This seal keeps water out of the electronics of a floating pool machine, between its lower body and its lid.
- Both edges are upright walls, one above the other. The lower is 2.2 mm thick with a flat top. The upper has a nose 1.1 mm wide that grows to 2.1 mm within 1.5 mm. Closed, they stand 4.6 mm apart.
- Path in plan (mm, x from the centre line, y aft): sides at x ±165; bows on a 721 radius about (0, 490); an inward notch at the bow, x ±94 back to y -161; sterns at y 198.6; a notch there, x ±94 forward to y 159.4. Corner radii 7 at x ±165, 4.5 elsewhere.
- Eighteen 3.5 mm screws close it; where they stand widest apart, one has 117 mm of the path to press. Keep each under 120 N.
- 1 m of water for 30 minutes; chlorine, salt, -20 °C to summer sun.
- It must stay in place while the lid is lowered, and survive reopening.
- 20,000 a year.

Frost, sun and reopening call for silicone, and the closed, notched path for a ring moulded to shape, since a cord would have joints and creep out of the corners.

The section is an H, 5.4 mm wide. Its lower slot has to grip the 2.2 mm wall, so that the ring stays put while the lid comes down. A silicone moulding varies by about 0.1 mm, so at a width of 2.16 mm, a grip of only 0.04 mm, some rings would sit loose. Both slots are therefore 1.9 mm wide, which leaves a grip of at least 0.2 mm on the wall. They are alike because the ring also fits its path upside down. The lid's nose still enters, since it is less than 1.8 mm wide over the innermost millimetre, where the slot is narrow. The slots are 2.8 mm deep, and each opens to 4.2 mm at its mouth, which catches the lid's nose even when it lands about a millimetre off.

The web between the slots does the sealing. It is 6 mm thick and is squeezed to 4.6, or 23 %. In a soft grade I expect about 0.9 N/mm. Over a path of 1.66 m that is 1,500 N, or 83 N a screw on average and about 105 N where they stand widest apart. The slots' side walls keep the web from slipping off the edges.

CAD program (CadQuery, mm):

```python
"""Body gasket."""

import math
import cadquery as cq

TUNNEL_HALF = 93.5
SIDE_X = 165
BOW_LINE = ((-171, 0), (-210, 58), (-232.5, 136))  # (y, z) on the centre line
BOW_AXIS_Y = 490  # the bow is swung about this point
BAY_END = -161
STERN_KEEL_Y, STERN_RAKE, BRIDGE_END = 154, 18.5, 160
LEDGE = 136
TONGUE_TOP, TONGUE = 140, 2.2
GASKET_GAP, GASKET_WEB = 4.6, 6  # 30 Shore A: a squeeze of 1.4 takes about 0.9 N a mm
GASKET_HALF, GASKET_MOUTH = 2.7, 2.1  # half widths; each slot opens out to its mouth
GASKET_DEEP = 2.8
GASKET_LEAD_IN = 1.8


def bow_y(z):
    """Where the bow lies on the centre line at height z."""
    arc = cq.Edge.makeThreePointArc(*[cq.Vector(y, h, 0) for y, h in BOW_LINE])
    centre = arc.arcCenter()
    return centre.x - math.sqrt(arc.radius() ** 2 - (z - centre.y) ** 2)


def stern_y(z):
    return STERN_KEEL_Y + z * math.tan(math.radians(STERN_RAKE))


def seal_line(z):
    """The middle of the joint between body and lid, at height z. It runs round the notch at the bow."""
    nose, tail, side, notch, bridge = bow_y(LEDGE) + 1.6, stern_y(LEDGE) - 0.9, SIDE_X, TUNNEL_HALF + 0.6, BRIDGE_END - 0.6
    on_bow = lambda x: (x, BOW_AXIS_Y - math.sqrt((BOW_AXIS_Y - nose) ** 2 - x ** 2))
    outline = (
        cq.Workplane("XY")
        .moveTo(*on_bow(-side))
        .threePointArc(on_bow(-(side + notch) / 2), on_bow(-notch))
        .lineTo(-notch, BAY_END)
        .lineTo(notch, BAY_END)
        .lineTo(*on_bow(notch))
        .threePointArc(on_bow((side + notch) / 2), on_bow(side))
        .lineTo(side, tail)
        .lineTo(notch, tail)
        .lineTo(notch, bridge)
        .lineTo(-notch, bridge)
        .lineTo(-notch, tail)
        .lineTo(-side, tail)
        .close()
    )
    face = cq.Face.makeFromWires(outline.val(), [])
    face = face.fillet2D(4.5, [v for v in face.Vertices() if abs(v.X) < side - 1])
    face = face.fillet2D(7, [v for v in face.Vertices() if abs(v.X) > side - 1])
    return face.outerWire().translate(cq.Vector(0, 0, z))


# each slot is 0.3 narrower than the body's wall, to grip it
middle, slot, high = TONGUE_TOP + GASKET_GAP / 2, TONGUE / 2 - 0.15, GASKET_WEB / 2 + GASKET_DEEP
seal = seal_line(middle)


def band(half, start, height):
    """A ring along the seal, of one half width, from start above its middle."""
    outer, inner = seal.offset2D(half)[0], seal.offset2D(-half)[0]
    ring = cq.Solid.extrudeLinear(outer, [inner], cq.Vector(0, 0, height))
    return cq.Workplane(obj=ring).translate((0, 0, start))


# across the seal, with x to the side and y up
along = seal.tangentAt(0)
section = cq.Plane(origin=seal.startPoint(), xDir=cq.Vector(0, 0, 1).cross(along), normal=along)

gasket = band(GASKET_HALF, -high, 2 * high)
for way in (-1, 1):
    gasket = gasket.cut(band(slot, way * GASKET_WEB / 2, way * (GASKET_DEEP + 1)))
    low, top = way * (high - GASKET_LEAD_IN), way * (high + 0.05)
    lead_in = (
        cq.Workplane(section)
        .polyline([(-slot + 0.05, low), (slot - 0.05, low), (GASKET_MOUTH, top), (-GASKET_MOUTH, top)])
        .close()
        .sweep(cq.Workplane(obj=seal))
    )
    gasket = gasket.cut(lead_in)

result = gasket
```
